One piece has to locate a servo's motor, sensor and lower shaft ends. Heights from the servo's base, x from its centre; 20,000 a year.

- Case rebate 37.9 × 17.9 mm, from 21.9 to 24. The cover's 1.4 mm screws pull it up against pillars that end at 24, at x = 3.6, y = ±7.55. Long 1.7 mm screws pass its corners at x = ±17.4, y = ±7.4, inside a 0.5 mm seal at the rebate's mouth, which its sides back. Round these screws the cover's corner posts, of 1.5 mm radius, end at 23.4. Below the rebate the case's aluminium is 17.6 mm wide inside.
- x = -10.2: motor face at 22, nose 5 × 1 mm, M1.6 screws at y = ±5.5, pinion 3.8 mm across up to 26.3. Above it a 4 × 2.4 mm bush from 28.1, inside a rotating cup of 7.5 mm bore.
- x = -1.2: bush 4 × 2.4 from 22.6. A 15.3 mm wheel at 25.05 to 26.15 meshes with the motor pinion.
- x = 10: bearing 11 × 3 from 21.5, loaded with up to 410 N. Below it a potentiometer, 11 mm across, top at 20.6, with 1.7 mm screws at x = 12.7, y = ±6.8 through ears whose tops lie at 17.6. A key 2 mm wide stands out 1.2 mm on its motor side, up to 19.2.
- A 2.5 mm peg, circling x = 10 at 6.1 mm radius with its tip at 24.75, must stop at ±80° from the +x direction under 405 N. The wheel above it starts at 28.45.

All three axes take their lower seats from this piece, so one moulding sets the centre distances at that end. PA6-GF30 is stiff enough: the bearing presses with 410/(11 × 3) = 12.4 MPa. Even if the 2 mm plate alone carries this across the 3.4 mm to the case, at a modulus of about 5000 MPa (moist) it is squeezed by 410/(11 × 2)/5000 × 3.4 = 0.013 mm, while the last gears' teeth overlap by 0.7 mm.

A 7 mm tower rises inside the cup and carries the cup's lower bush. It is hollow for the motor pinion and has a window on one side, through which the wheel reaches in. The motor's nose fits its 5 mm bore without play, because the window leaves that side open.

The bearing sits in a 10.96 mm seat on a 0.8 mm ledge, open to 8.6 mm so that only the outer ring touches. The potentiometer's pocket is on the same axis below.

Two hooked walls, up to height 28, catch the peg over 3.25 mm of height and 1.9 mm of its width: 405/(1.9 × 3.25) = 66 MPa. That holds a stall, but not repeated fast blows. The walls are cut back so that the wheel can come down 2.3 mm off its axis and slide under the tower.

CAD program (FreeCAD, mm):

```python
"""Gear deck. Carries the motor, the potentiometer and the lower end of every shaft"""

import math
import FreeCAD as App
import Part
from FreeCAD import Vector

LENGTH = 40
WIDTH = 20
CASE_Z1 = 24
DECK_T = 2  # the top of the deck's plate is level with the aluminium's end
DECK_Z = CASE_Z1 - DECK_T
CORE_DRAFT = 0.6
FIT = 0.05  # a side, round the deck's spigot in the case rebate
LEAD_IN = 0.3
OUTPUT_X, CENTRE_X = 10, -1.2
SCREW_X, SCREW_Y = 17.4, 7.4  # long screws, which pass inside the case seals
SCREW_HOLE, SCREW_PILOT = 1.9, 1.35
TOP_SCREW_X, TOP_SCREW_Y = 3.6, 7.55
SIDES = (1, -1)
CORNERS = [(i * SCREW_X, j * SCREW_Y) for i in SIDES for j in SIDES]
TOP_SCREWS = [(TOP_SCREW_X, j * TOP_SCREW_Y) for j in SIDES]
GEAR_MODULE = 0.3
SMALL_PINION_TEETH, LARGE_WHEEL_TEETH = 10, 50  # first and third stage
LARGE_WHEEL_TIP = 15.33
MOTOR_X = CENTRE_X - GEAR_MODULE * (SMALL_PINION_TEETH + LARGE_WHEEL_TEETH) / 2
END_PLAY, FACE_GAP = 0.1, 0.45  # the float of each gear either way, and the room between wheels that overlap
EDGE = 0.15  # spare room round the first wheel's way down, and beside the case wall
FIRST_FACE = 1.1
SECOND_FACE = 1.4
BUSH_D, BUSH_H, BUSH_SEAT, LOWER_BUSH_Z = 4, 2.4, 3.96, 22.6
CUP_DEPTH = 4
FIRST_Z = LOWER_BUSH_Z + BUSH_H + END_PLAY / 2
SECOND_Z = FIRST_Z + FIRST_FACE + FACE_GAP
OUTPUT_Z = SECOND_Z + SECOND_FACE + FACE_GAP
TOWER_BUSH_Z = SECOND_Z + CUP_DEPTH - END_PLAY - BUSH_H
LOWER_BEARING_D, LOWER_BEARING_W = 11, 3
LOWER_BEARING_Z = 21.5
BEARING_PRESS = 0.04
PEG_D = 2.5
PEG_R = 6.1
STOP_ANGLE = 80
TOP_SCREW_PILOT = 1.1
POST_R = 1.5
POST_Z = 23.4
BUSH_BOSS_D, BEARING_WALL = 6.4, 1.4
PILLAR_W = 3.6
CASE_WALL, REBATE_WALL = 1.2, 1.05
REBATE_L, REBATE_W = LENGTH - 2 * REBATE_WALL, WIDTH - 2 * REBATE_WALL
SPIGOT_L = REBATE_L - 2 * FIT
SPIGOT_W = REBATE_W - 2 * FIT
RIM_T, RIM_Z, RIM_GAP = 0.9, 25.5, 0.2  # locates the top cover, between its posts and pillars
TOWER_D, TOWER_BORE, TOWER_WINDOW = 7, 4.4, 1
BUSH_PROUD = 0.3  # out of their bosses, as thrust faces
BEARING_LEDGE_D, BEARING_LEDGE_T = 8.6, 0.8  # bears on the outer ring alone
LUG_X0, LUG_X1 = 5.6, 14  # the ends of the stops for the peg
FIRST_GEAR_WAY = 2.3  # the first gear comes down so far off its axis, and slides under the tower
DECK_BOSS_D, DECK_BOSS_H = 3.2, 1.2  # under the top screws
NOSE_D = 5
NOSE_H = 1
MOTOR_SCREW_Y = 5.5
MOTOR_SCREW_D = 1.6
POT_D = 11
POT_H = 4
POT_EAR_T = 1
POT_KEY_W = 2
POT_KEY_H = 2.6
POT_SCREW_R, POT_SCREW_ANGLE, POT_SCREW_L = 7.3, 68, 6
POT_BOSS_D = 3.6
POT_Z = LOWER_BEARING_Z - BEARING_LEDGE_T - END_PLAY - POT_H
POT_SCREWS = [(OUTPUT_X + POT_SCREW_R * math.cos(math.radians(POT_SCREW_ANGLE)),
               j * POT_SCREW_R * math.sin(math.radians(POT_SCREW_ANGLE))) for j in SIDES]


def centred_box(x, y, z, length, width, height):
    """Box that stands on z, centred on x, y."""
    return Part.makeBox(length, width, height, Vector(x - length / 2, y - width / 2, z))


def hole(x, y, z, r, depth):
    """Cylinder that goes down from z."""
    return Part.makeCylinder(r, depth, Vector(x, y, z - depth))


def notched_outline(inset=0.0):
    """The spigot's outline drawn in by inset, with its corners notched round the long screws."""
    notch_r = SCREW_HOLE / 2 + FIT + inset
    end_x, end_y = SPIGOT_L / 2 - inset, SPIGOT_W / 2 - inset
    notch_x, notch_y = SCREW_X - notch_r, SCREW_Y - notch_r
    mid = notch_r * math.sqrt(0.5)
    notches = []
    for i, j in ((1, 1), (-1, 1), (-1, -1), (1, -1)):
        points = [Vector(i * end_x, j * notch_y, 0),
                  Vector(i * SCREW_X, j * notch_y, 0),
                  Vector(i * (SCREW_X - mid), j * (SCREW_Y - mid), 0),
                  Vector(i * notch_x, j * SCREW_Y, 0),
                  Vector(i * notch_x, j * end_y, 0)]
        notches.append(points if i == j else points[::-1])
    edges = []
    last = notches[-1][-1]
    for a, b, m, c, d in notches:
        edges += [Part.LineSegment(last, a).toShape(), Part.LineSegment(a, b).toShape(),
                  Part.Arc(b, m, c).toShape(), Part.LineSegment(c, d).toShape()]
        last = d
    return Part.Face(Part.Wire(edges))


def lead_in(x, y, z, d, way=1, size=LEAD_IN):
    """Chamfer at the mouth of a bore that runs up (way 1) or down (way -1) from z."""
    return Part.makeCone(d / 2 + size, d / 2 - 0.1, size + 0.1, Vector(x, y, z), Vector(0, 0, way))


def drafted_pin(x, y, z0, z1, d):
    """The room that a core pin leaves: d across at z0, and narrowing toward z1."""
    tip_r = d / 2 - abs(z1 - z0) * math.tan(math.radians(CORE_DRAFT))
    return Part.makeCone(d / 2, tip_r, abs(z1 - z0), Vector(x, y, z0), Vector(0, 0, z1 - z0))


def drafted_block(x0, x1, y0, y1, z0, z1):
    """Block with the given sides at z0, and narrowing toward z1."""
    wires = []
    for z, t in ((z0, 0), (z1, (z1 - z0) * math.tan(math.radians(CORE_DRAFT)))):
        wires.append(Part.makePolygon([Vector(x0 + t, y0 + t, z), Vector(x1 - t, y0 + t, z),
                                       Vector(x1 - t, y1 - t, z), Vector(x0 + t, y1 - t, z),
                                       Vector(x0 + t, y0 + t, z)]))
    return Part.makeLoft(wires, True, True)


def tower_room():
    """Room for the motor's nose and pinion, with the window that the first wheel reaches through"""
    window = drafted_block(MOTOR_X + TOWER_WINDOW, MOTOR_X + TOWER_D / 2 + 2 * FIT,
                           -TOWER_D / 2, TOWER_D / 2, DECK_Z, SECOND_Z)
    return window.multiFuse([
        drafted_pin(MOTOR_X, 0, DECK_Z, SECOND_Z, TOWER_BORE),
        Part.makeCylinder(NOSE_D / 2, NOSE_H + 0.2, Vector(MOTOR_X, 0, DECK_Z)),  # without play, as it is open toward the first wheel
        lead_in(MOTOR_X, 0, DECK_Z, NOSE_D),
    ]).removeSplitter()


def stop_lugs():
    """Two walls that end in a hook round the peg; they leave a way for the bearing and for the first gear"""
    seat_r = PEG_D / 2 + FIT
    top = OUTPUT_Z - FACE_GAP
    height = top - CASE_Z1
    spread = height * math.tan(math.radians(CORE_DRAFT))
    lug = drafted_block(LUG_X0, LUG_X1, 0, SPIGOT_W / 2, CASE_Z1, top)

    # the peg's seat, and its way there
    peg_seat = Part.makeCone(seat_r, seat_r + spread, height, Vector(PEG_R, 0, CASE_Z1), Vector(0, 0, 1), 180)
    way = Part.Face(Part.makePolygon([
        Vector(-PEG_R, 0, CASE_Z1), Vector(PEG_R + seat_r, 0, CASE_Z1),
        Vector(PEG_R + seat_r + spread, 0, top), Vector(-PEG_R, 0, top),
        Vector(-PEG_R, 0, CASE_Z1),
    ])).extrude(Vector(0, -WIDTH, 0))
    peg_room = peg_seat.fuse(way).removeSplitter()
    peg_room.rotate(Vector(0, 0, 0), Vector(0, 0, 1), STOP_ANGLE)
    peg_room.translate(Vector(OUTPUT_X, 0, 0))
    lug = lug.cut(peg_room)

    for x, r in ((OUTPUT_X, LOWER_BEARING_D / 2 + FIT), (CENTRE_X + FIRST_GEAR_WAY, LARGE_WHEEL_TIP / 2 + EDGE)):
        lug = lug.cut(Part.makeCone(r, r + spread, height, Vector(x, 0, CASE_Z1)))
    return [lug, lug.mirror(Vector(0, 0, 0), Vector(0, 1, 0))]


seat, seat_top, ring_d = LOWER_BEARING_D - BEARING_PRESS, LOWER_BEARING_Z + LOWER_BEARING_W, LOWER_BEARING_D + 2 * BEARING_WALL
ear_z, bush_top, tower_top = POT_Z + POT_EAR_T, LOWER_BUSH_Z + BUSH_H - BUSH_PROUD, TOWER_BUSH_Z + BUSH_H - BUSH_PROUD

deck = notched_outline().translated(Vector(0, 0, DECK_Z)).extrude(Vector(0, 0, RIM_Z - DECK_Z))
deck = deck.makeChamfer(LEAD_IN, [e for e in deck.Edges
                                  if min(abs(e.CenterOfMass.z - DECK_Z), abs(e.CenterOfMass.z - RIM_Z)) < 0.001])

# steps on which the cover's posts land
post_w = 2 * (POST_R + RIM_GAP)
deck = deck.cut([centred_box(x, y, POST_Z, post_w, post_w, RIM_Z - POST_Z) for x, y in CORNERS])

# tray; its rim is open where the cover's pillars land
tray = centred_box(0, 0, CASE_Z1, SPIGOT_L - 2 * RIM_T, SPIGOT_W - 2 * RIM_T, RIM_Z - CASE_Z1)
tray = tray.multiFuse([centred_box(x, y, CASE_Z1, PILLAR_W + 2 * RIM_GAP, PILLAR_W, RIM_Z - CASE_Z1)
                       for x, y in TOP_SCREWS]).removeSplitter()
deck = deck.cut(tray)

# the bearing's boss, which carries the stops, tied to the centre bush across the last mesh
boss = Part.makeCylinder(PEG_R + PEG_D / 2 + RIM_T / 2, seat_top - CASE_Z1, Vector(OUTPUT_X, 0, CASE_Z1))
tie = Part.makeBox(OUTPUT_X - CENTRE_X, BUSH_D, seat_top - CASE_Z1, Vector(CENTRE_X, -BUSH_D / 2, CASE_Z1))
deck = deck.fuse(boss.fuse(tie).removeSplitter()).removeSplitter()
deck = deck.multiFuse([drafted_pin(CENTRE_X, 0, CASE_Z1, bush_top, BUSH_BOSS_D),
                       drafted_pin(MOTOR_X, 0, DECK_Z, tower_top, TOWER_D)]).removeSplitter()
deck = deck.cut(tower_room())
deck = deck.multiFuse([drafted_pin(OUTPUT_X, 0, DECK_Z, ear_z, ring_d)]
                      + [drafted_pin(x, y, DECK_Z, ear_z, POT_BOSS_D) for x, y in POT_SCREWS]).removeSplitter()

# bosses of the top screws, flatted to pass the aluminium's wall
flats = centred_box(0, 0, DECK_Z - DECK_BOSS_H, LENGTH, WIDTH - 2 * CASE_WALL - 2 * EDGE, DECK_BOSS_H)
deck = deck.multiFuse([hole(x, y, DECK_Z, DECK_BOSS_D / 2, DECK_BOSS_H).common(flats)
                       for x, y in TOP_SCREWS]).removeSplitter()

pocket = drafted_pin(OUTPUT_X, 0, ear_z, LOWER_BEARING_Z - BEARING_LEDGE_T, POT_D + 0.15)  # the potentiometer's pilot
deck = deck.cut(pocket).cut(lead_in(OUTPUT_X, 0, ear_z, POT_D))
# notch for its key
deck = deck.cut(centred_box(OUTPUT_X - POT_D / 2, 0, ear_z, 4, POT_KEY_W + FIT, POT_KEY_H - POT_EAR_T + LEAD_IN))
for x, y in POT_SCREWS:
    deck = deck.cut(drafted_pin(x, y, ear_z, POT_Z + POT_SCREW_L + 0.6, SCREW_PILOT + 0.05))

deck = deck.cut(hole(OUTPUT_X, 0, seat_top, seat / 2, LOWER_BEARING_W))
deck = deck.cut(hole(OUTPUT_X, 0, seat_top, BEARING_LEDGE_D / 2, LOWER_BEARING_W + BEARING_LEDGE_T))
for x, z in ((CENTRE_X, bush_top), (MOTOR_X, tower_top)):
    deck = deck.cut(hole(x, 0, z, BUSH_SEAT / 2, BUSH_H - BUSH_PROUD))
deck = deck.cut(hole(CENTRE_X, 0, bush_top, BUSH_D / 2 - 0.5, bush_top - DECK_Z + 1))  # leaves a ledge for the bush
mouths = ((OUTPUT_X, seat_top, seat), (CENTRE_X, bush_top, BUSH_SEAT), (MOTOR_X, tower_top, BUSH_SEAT))
for x, z, d in mouths:
    deck = deck.cut(lead_in(x, 0, z, d, -1))

deck = deck.multiFuse(stop_lugs()).removeSplitter()
for x, y in TOP_SCREWS:
    deck = deck.cut(hole(x, y, CASE_Z1, TOP_SCREW_PILOT / 2, DECK_T + DECK_BOSS_H))
for side in SIDES:
    deck = deck.cut(hole(MOTOR_X, side * MOTOR_SCREW_Y, CASE_Z1, MOTOR_SCREW_D / 2 + 0.1, DECK_T))

result = deck.removeSplitter()
Part.show(result)
```
